One part must shut a valve seat of 15 mm bore and 19 mm land, and keep hydrofluoric acid, peroxide or ammonia water at 6 bar and 15 to 40 °C from the stem, without metal or gaps in the liquid. Measured from the seat, the body has a rim ledge at 9 mm, from 46 to 56 mm in diameter, with a groove 2 mm deep between 49 and 53 mm; a loose PTFE ply with a 0.7 mm web and an O-ring press on the rim at 11 mm, the stem's M6 stud reaches down to 5.5 mm, and the roof over the ply lies at 18.6 mm. The stem lifts it 4 mm, for which both layers may take about 120 N, and shuts it with 610 N from springs or by a screw that stops 0.2 mm past touch; eight valves a box need 320 a year.

Plug, web and rim are one piece of PTFE, so there is no joint for liquid to enter. It is milled from block, wetted side first; the thin web then lies on a nest while the dry side is cut.

The web is an arch of 5 mm inside radius and 0.7 mm thickness. With the loose ply it carries 0.6 MPa × 5.7 mm / 1.4 mm = 2.4 MPa. A single 1.4 mm web would carry as much but be about four times as stiff, since stiffness goes with the cube of thickness.

The 19 mm plug covers the whole land: 610 N on 107 mm² is 5.7 MPa. Its M6 hole is 7 mm deep and leaves 4 mm of closed PTFE toward the liquid.

The arch meets the rim upright, so pressure on the web pulls the rim up against the loose ply, not inward. But clamped PTFE creeps, and a tongue 2.05 mm wide, tight in the 2 mm groove, keeps the rim in place. Just inside the tongue a narrow bead stands 0.2 mm proud, which concentrates the clamping on a ring 0.7 mm wide.

The model, in CadQuery:

```python
"""Diaphragm. Plug, web and rim in one unbroken piece, drawn shut and with its rim not yet squeezed. The seat lies at z = 15, and z rises toward the stem."""

import math

import cadquery as cq

RIM_Z = 26  # dry side of the diaphragm's rim
SEAT_D = 19
SEAT_Z = 15
DIAPHRAGM_D, RIM_T, TONGUE_D, TONGUE_W, TONGUE_H = 56, 2, 51, 2, 2
RIM_BEAD_D, RIM_SQUEEZE = 47.5, 0.2  # a bead inside the tongue is so much thicker than the rim's room: 12 MPa on the body's land
TONGUE_T, TONGUE_PLAY, TONGUE_LEAD_IN = TONGUE_W + 0.05, 0.2, 0.3  # the tongue is tight in its groove and ends short of the floor
WEB_T, WEB_R, WEB_Z, WEB_FOOT_R = 0.7, 5, 25, 1.5  # the web arches from plug to rim; with its backer, as thick again, it carries 6 bar at under 3 MPa
WEB_D = SEAT_D + 2 * WEB_R
STUD = 6
STUD_TAP_Z = 19

rim, edge, plug, foot = RIM_Z - RIM_T, DIAPHRAGM_D / 2 - 0.1, SEAT_D / 2, WEB_D / 2 + WEB_R
bead, land, tip = RIM_BEAD_D / 2, rim - RIM_SQUEEZE, rim - TONGUE_H + TONGUE_PLAY
inner, outer = (TONGUE_D - TONGUE_T) / 2, (TONGUE_D + TONGUE_T) / 2

# The arch's outer side is blended into the hub and the rim
mid, arch_r = WEB_D / 2, WEB_R + WEB_T
blend_h = RIM_Z + WEB_FOOT_R - WEB_Z
blend_x = math.sqrt((arch_r + WEB_FOOT_R) ** 2 - blend_h**2)
share = arch_r / (arch_r + WEB_FOOT_R)
arch_x, arch_z = blend_x * share, WEB_Z + blend_h * share

section = (
    cq.Workplane("XZ")
    .moveTo(0, SEAT_Z)
    .lineTo(plug, SEAT_Z)
    .lineTo(plug, WEB_Z)
    .threePointArc((mid, WEB_Z + WEB_R), (foot, WEB_Z))
    .lineTo(foot, rim)
    .lineTo(bead, rim)
    .lineTo(bead, land)
    .lineTo(inner, land)
    .lineTo(inner, tip + TONGUE_LEAD_IN)
    .lineTo(inner + TONGUE_LEAD_IN, tip)
    .lineTo(outer - TONGUE_LEAD_IN, tip)
    .lineTo(outer, tip + TONGUE_LEAD_IN)
    .lineTo(outer, rim)
    .lineTo(edge, rim)
    .lineTo(edge, RIM_Z)
    .lineTo(mid + blend_x, RIM_Z)
    .tangentArcPoint((mid + arch_x, arch_z), relative=False)
    .threePointArc((mid, WEB_Z + arch_r), (mid - arch_x, arch_z))
    .tangentArcPoint((mid - blend_x, RIM_Z), relative=False)
    .lineTo(0, RIM_Z)
    .close()
)
stud_hole = cq.Workplane("XY", origin=(0, 0, STUD_TAP_Z)).circle(STUD / 2).extrude(RIM_Z - STUD_TAP_Z)
diaphragm = section.revolve(360, (0, 0, 0), (0, 1, 0)).cut(stud_hole)

result = diaphragm
```
